Two small pumps and a flow sensor hang on the front of a spraying drone's tank, and this part carries them. The datum lies on the plane of the tank's threaded inserts, midway across, at the lower pair. The four M5 inserts sit 69 mm to either side, at heights 0 and 22 mm, and their places scatter. The pumps stand between this part and the tank, their centres 32 mm to either side and their mounting faces 34.5 mm forward. Each has M3 threads 14 mm to either side of its centre at -3 mm, and one on its centre at 15 mm. Their heads are 56 mm wide and 34 mm deep; their motors, 30 mm thick, reach down to -63 mm. The sensor rests at 34 mm height and takes an upright M3 screw 58 mm to the right as seen from the front, 42 mm forward. Together they weigh about 0.45 kg and run at 3,500 rpm, in the wet. 8,000 a year.

The pumps are bolted by their front faces, so I put a 3 mm plate in front of them and reach back to the tank with four posts, 34.5 mm long and 14 mm thick. In glass-filled nylon it is one moulding, parted at the front face.

The weight is small, but the pumps shake at 58 Hz, so I spend material on stiffness. A flange 8 mm deep runs along the top edge and also carries the sensor, whose screw enters an open slot. A shelf reaches back beneath the motors and stiffens the lower edge. Between them a large window saves mass. The posts and the shelf have 1.5 mm radii at their roots, where vibration would start a crack.

The holes through the posts narrow from 8.2 to 7.5 mm, for M5 screws. With large washers they accept inserts that the tank's shrinkage has moved.

The part in build123d (millimetres):

```python
"""Pump frame. Drawn as seen from the nose, with y up and heights toward the tank as negative z. The brief's datum lies at x = 0, y = 262, z = -37.5."""

from math import radians, tan
from build123d import *

CLEAR_M3 = 3.4
CORNER_R, STOUT_R = 1, 1.5  # inside corners: at the flange and its slot, and at the roots of the posts and the shelf
FRONT_PAD = -148
INSERT_PROUD = 1.5
INSERT_CLEAR = 8
FRAME_Y, FRAME_TOP, FRAME_BAR, FRAME_FOOT, FRAME_HALF, FRAME_T = -187, 296, 255, 186, 80, 3
SENSOR_SCREW = 58
FRAME_SCREWS, FRAME_POST = [(x, z) for z in (262, 284) for x in (-69, 69)], 14
PUMP_X = 32
PUMP_SCREWS = [(-14, 8), (14, 8), (0, 26)]
PUMP_Z = 251
CUT = Mode.SUBTRACT
UP = (Align.CENTER, Align.CENTER, Align.MIN)


def slope(angle):
    return tan(radians(angle))


def oblong(length, width, r=0, x=0, y=0):
    with BuildSketch() as sketch:
        with Locations((x, y)):
            RectangleRounded(length, width, r) if r else Rectangle(length, width)
    return sketch.sketch


def outline(points, r=0):
    """A polygon, listed anticlockwise, with rounded corners."""
    with BuildSketch() as sketch:
        Polygon(*points, align=None)
        if r:
            fillet(sketch.vertices(), r)
    return sketch.sketch


def pad(sketch, start, end, draft=0, mode=Mode.ADD, edge=0, on=Location()):
    """Extrudes a sketch between two heights, narrowing by the draft, with a radius on the far edge."""
    with BuildPart() as feature:
        extrude(sketch, abs(end - start), dir=(0, 0, 1), taper=draft)
        if edge:
            fillet(feature.edges().group_by(Axis.Z)[-1], edge)
        if end < start:
            mirror(about=Plane.XY, mode=Mode.REPLACE)
    add(on * Pos(0, 0, start) * feature.part, mode=mode)


def peg(start, end, d, draft=0, mode=Mode.ADD):
    """A round boss or hole between two points, narrowing by the draft."""
    way = Vector(end) - Vector(start)
    with Locations(Plane(start, z_dir=way)):
        if draft:
            Cone(d / 2, d / 2 - way.length * slope(draft), way.length, align=UP, mode=mode)
        else:
            Cylinder(d / 2, way.length, align=UP, mode=mode)


def posts(places, d, start, end, draft=0, mode=Mode.ADD):
    """A pattern of upright bosses or holes."""
    for x, y in places:
        peg((x, y, start), (x, y, end), d, draft, mode)


def blend(part, r):
    """Rounds the crease that the last feature left."""
    fillet(part.edges(Select.NEW), r)


def rooted_posts(part, places, d, start, end, draft, r):
    """Upright bosses, each with a radius at its root."""
    with BuildPart() as pattern:
        posts(places, d, start, end, draft)
    add(pattern.part)
    blend(part, r)


back = FRAME_Y - FRONT_PAD + INSERT_PROUD
with BuildPart() as part:
    pad(outline([(-64, FRAME_FOOT), (64, FRAME_FOOT), (FRAME_HALF, FRAME_TOP), (-FRAME_HALF, FRAME_TOP)], 4), 0, -FRAME_T, 2)
    posts(FRAME_SCREWS, FRAME_POST + 2 * STOUT_R + 0.6, 0, -FRAME_T, 2)
    pad(outline([(-56, FRAME_FOOT + 12), (56, FRAME_FOOT + 12), (64, FRAME_BAR - 3), (-64, FRAME_BAR - 3)], 5), -FRAME_T, 0, 2, CUT)
    pad(oblong(2 * FRAME_HALF - 10, 3, 0, 0, FRAME_TOP - 1.5), 0, 8, 1)
    fillet(part.edges().sort_by_distance((0, FRAME_TOP - 3, 0))[0], CORNER_R)
    pad(oblong(3.6, 8, 0, SENSOR_SCREW, FRAME_TOP), 8, 2.5, 1, CUT, edge=CORNER_R)
    pad(oblong(120, 3, 1, 0, FRAME_FOOT + 6), -1, -30, 0.8)
    blend(part, STOUT_R)
    rooted_posts(part, FRAME_SCREWS, FRAME_POST, -1, back, 0.8, STOUT_R)
    posts(FRAME_SCREWS, INSERT_CLEAR + 0.2, 0, back, 0.5, CUT)
    posts([(s * PUMP_X + x, PUMP_Z + z) for s in (-1, 1) for x, z in PUMP_SCREWS], CLEAR_M3, 0, -FRAME_T, mode=CUT)

result = part.part
```
